This greased cam holds a hand-worked switch at off and 45° each way, stops its travel, and passes 52 Nm (390 N x 133 mm) from lever to shaft. From the floor of its well, 14 mm deep and 25.6 mm in radius, the shaft's six-tooth spline socket (22/27 mm, teeth 6 mm, with 0.06 mm of play all round at its floor and 0.18 mm at its mouth) runs from 0.4 to 13 mm below; above are a 28.15 mm bearing at 14 to 20 mm and a drive tube of 25 mm bore from 20.5 mm, with three keys reaching in to 9.5 mm radius and a 5 mm cross pin at 27.5 mm. Two opposed 10 mm roller sets press inward with 210 N at 19.2 mm radius when closed, rising 75 N/mm; flat stops lie 18 mm out across their line, beyond 11 mm to either side of it. Counter-clockwise from that line, seen from the tube at off, keys lie at 135°, 225° and 315°, a spline tooth at 315° and the pin at 90°; 20,000 a year, 8,000 cycles each.

Spline, cam disc, journal and tube stub follow one another along a single axis. They can be pressed as one sintered steel part, and at 20,000 a year that saves milling the cam outline. Only the pin hole is drilled.

The disc has two opposite lobes, so the roller forces cancel at the shaft. Each lobe has a shallow notch for off, between crests 16° to either side. Beyond a crest the flank falls away toward the closed position. It still slopes there, so the springs hold the cam on its stops with 2 x 244 N x 9.8 mm = 4.8 Nm before friction.

Two lugs, 25.5 mm in radius, end in 45° faces that land flat on the stops. At 52 Nm each takes about 52 / (2 x 0.014) = 1.9 kN, and again the pair balances.

The disc is 13.2 mm thick, which leaves 0.8 mm of end play in the well. It alone is hardened, because the rollers run on it. The 28 mm journal turns in the bearing, and three flutes in the 24.9 mm stub take the tube's keys.

CAD program (build123d, mm):

```python
"""Index cam. Two notched lobes and two stop lugs, between a plug for the rotor and a round journal with the drive tube's stub.

Z = 0 is the disc's underside, 0.4 mm above the well's floor, and Z rises toward the tube. Y is the rollers' line at off.
Below, "socket" means the drive tube.
"""

from build123d import *

PITCH = 44
THROW = 45  # each side of 0
POSE = -THROW  # lever upright: rear row closed; 45 forward: 0; level: front row closed. It never leans toward the panel
WIDTH = 168
WEB = 4
END_WEB = 1.5 * PITCH
STUB_D = 24.9
SPLINE_ROOT = 22
SPLINE_D = 27
SPLINE_W = 6
SPLINE_TEETH = 6
SPLINE_FLOOR = 11
SPLINE_GAP = 0.6
END_GAP = 0.4
PLATE_T = 2
PLATE_AT = WIDTH / 2 - PLATE_T
CAM_JOURNAL = 28
BUSH_H = 4
LUG_R, LUG_W = 25.5, 15
FLANK = [(7.9, 15.7, 6), (10, LUG_W / 2, 4)]
CAM = [(0, 17.2, 2), (5.2, 18.3, 3.5), *FLANK, (LUG_R - LUG_W / 2, LUG_W / 2, 1)]  # a quarter, from the notch of 0 to a lug
DETENTS = (-45, 135)
WELL_DEEP = PLATE_AT - END_WEB - WEB / 2
CAM_T = WELL_DEEP - 2 * END_GAP
CAM_AT = PLATE_AT - END_GAP - CAM_T
TUBE_D = 28
TUBE_AT = WIDTH / 2 + BUSH_H + 0.5
KEY_R, KEY_AT = 6, 17  # pressed keys: their radius, and their centres from the axis
KEYS = [Rot(0, 0, turn) * Pos(KEY_AT, 0) for turn in (90, 180, 270)]  # no fourth key, so that cam and tube fit one way only
INNER_KEY_TURN = 45
STUB_L = 19
PIN_D = 5
PIN_AT = 7
SOCKET_PIN = Pos(0, 0, PIN_AT) * Rot(-90, 0, 0)
CAM_TURN = DETENTS[0] + POSE
CAM_STUB = Pos(0, 0, TUBE_AT - CAM_AT) * Rot(0, 0, -CAM_TURN)
CAM_PIN = CAM_STUB * SOCKET_PIN
UP = (Align.CENTER, Align.CENTER, Align.MIN)


def whole(half, left=None):
    return [*half, *[(-x, y, r) for x, y, r in reversed(left or half) if x]]


def outline(half, left=None):
    """The face of a half outline and its mirror image, or that of another half."""
    corners = whole(half, left)
    with BuildSketch() as face:
        with BuildLine():
            Polyline([(x, y) for x, y, _ in corners], close=True)
        make_face()
        for x, y, r in corners:
            if r:
                fillet(face.vertices().sort_by_distance((x, y, 0))[0], r)
    return face.sketch


def splined(grow=0):
    """The section at the tip of the shaft's couplings, grown all round."""
    with BuildSketch() as section:
        with PolarLocations(SPLINE_ROOT / 2, SPLINE_TEETH):
            Rectangle(SPLINE_ROOT / 2, SPLINE_W + 2 * grow)
        Circle(SPLINE_ROOT / 2 + grow)
        with Locations(Rot(0, 0, 90)):
            Circle(SPLINE_D / 2 + grow, mode=Mode.INTERSECT)
        fillet(section.vertices(), 0.5)
    return section.sketch


def fluted(d):
    """The section that fits between the socket's keys."""
    with BuildSketch() as section:
        with Locations(Rot(0, 0, 90)):
            Circle(d / 2)
        with Locations(KEYS):
            Circle(KEY_R + (TUBE_D - d) / 2, mode=Mode.SUBTRACT)
        fillet(section.vertices(), 1)
    return section.sketch


drilled = True

disc = outline([*[(x, -y, r) for x, y, r in CAM], (LUG_R, 0, 1), *CAM[::-1]])
plug, stub = Rot(0, 0, POSE - CAM_TURN) * splined(), CAM_STUB * Rot(0, 0, INNER_KEY_TURN) * fluted(STUB_D)
with BuildPart() as cam:
    extrude(disc, amount=CAM_T)
    extrude(plug, amount=PITCH + SPLINE_FLOOR + SPLINE_GAP - CAM_AT)
    Cylinder(CAM_JOURNAL / 2, TUBE_AT - CAM_AT, align=UP)
    extrude(stub, amount=STUB_L)
    if drilled:
        with Locations(CAM_PIN):
            Hole(PIN_D / 2)

result = cam.part
```
